Design the body of a dry electronics housing for 6,100 m of sea water, about 62 MPa outside and air at 1 bar inside. Three a year.

Datum: the tube's axis and mid-length.

- Inside slides a flat chassis 231 mm wide and up to 550 mm long. Its lower face lies 54 mm below the axis.
- A lid closes each end, 310 mm from the middle. Its spigot is 259.9 mm across and 30 mm long, with O-rings of 4 mm cord 9 and 21 mm in. The lid is 324 mm outside, and four M8 screws hold it on a 292 mm circle, at 45 degrees to the chassis.
- Two clamps 40 mm wide, centred 185 mm each side of the middle, grip a 324 mm diameter. The body must not creep lengthwise in them.

The chassis's corners need a circle of 2 × √(115.5² + 54²) = 255 mm, so the bore is 257 mm. With the clamps' 324 mm outside, the wall is 33.5 mm.

I turn it from forged titanium tube, half from each end. Titanium doesn't pit in sea water, so the sealing faces last. Each mouth is bored to 260 mm for the lid's rings, with a tapered lead-in that spares them. Four M8 threads in each end, 27 mm deep, take the screws; at depth the sea holds the lids on.

A belt 334 mm across stands between the clamps with 0.5 mm at each end, which locates the tube without a drilled hole.

Grade 2 is too weak for the full depth. Hoop stress at the bore is 2 × 62 × 162² / (162² − 128.5²) = 334 MPa, 289 MPa equivalent, and the metal yields at about 275. The depth is missed until grade 5 is used in the same sizes.

CAD program (CadQuery, mm):

```python
"""Housing tube."""

import cadquery as cq

SIDES = (-1, 1)
PITCH = {8: 1.25}
CAN_D, CAN_BORE, CAN_SEAT, CAN_LONG, CAN_BELT = 324, 257, 260, 620, 334
CAN_SADDLES = 185
LID_BOLTS = 292
SADDLE_WIDE = 40


def core(m):
    return round(m - PITCH[m] + 0.001, 1)


def tapped(points, m, thread):
    """Tapped holes: blind, with three pitches of core hole under the thread."""
    return points.cboreHole(core(m), m, thread, thread + 3 * PITCH[m])


BELT_END = CAN_SADDLES - SADDLE_WIDE / 2 - 0.5  # the belt stands between the saddles
CAN_PROFILE = [p for s in SIDES for p in [
    (CAN_BORE / 2, s * (CAN_LONG / 2 - 38)),
    (CAN_SEAT / 2, s * (CAN_LONG / 2 - 35)),
    (CAN_SEAT / 2, s * (CAN_LONG / 2 - 4)),
    (CAN_SEAT / 2 + 1.5, s * CAN_LONG / 2),
    (CAN_D / 2, s * CAN_LONG / 2),
    (CAN_D / 2, s * BELT_END),
    (CAN_BELT / 2, s * BELT_END),
][::-s]]

piece = cq.Workplane("XZ").polyline(CAN_PROFILE).close().revolve(360, (0, 0, 0), (0, 1, 0))

for end in ("<Z", ">Z"):
    lid_bolts = piece.faces(end).workplane(origin=(0, 0, 0)).polarArray(LID_BOLTS / 2, 45, 360, 4)
    piece = tapped(lid_bolts, 8, 27)

result = piece
```
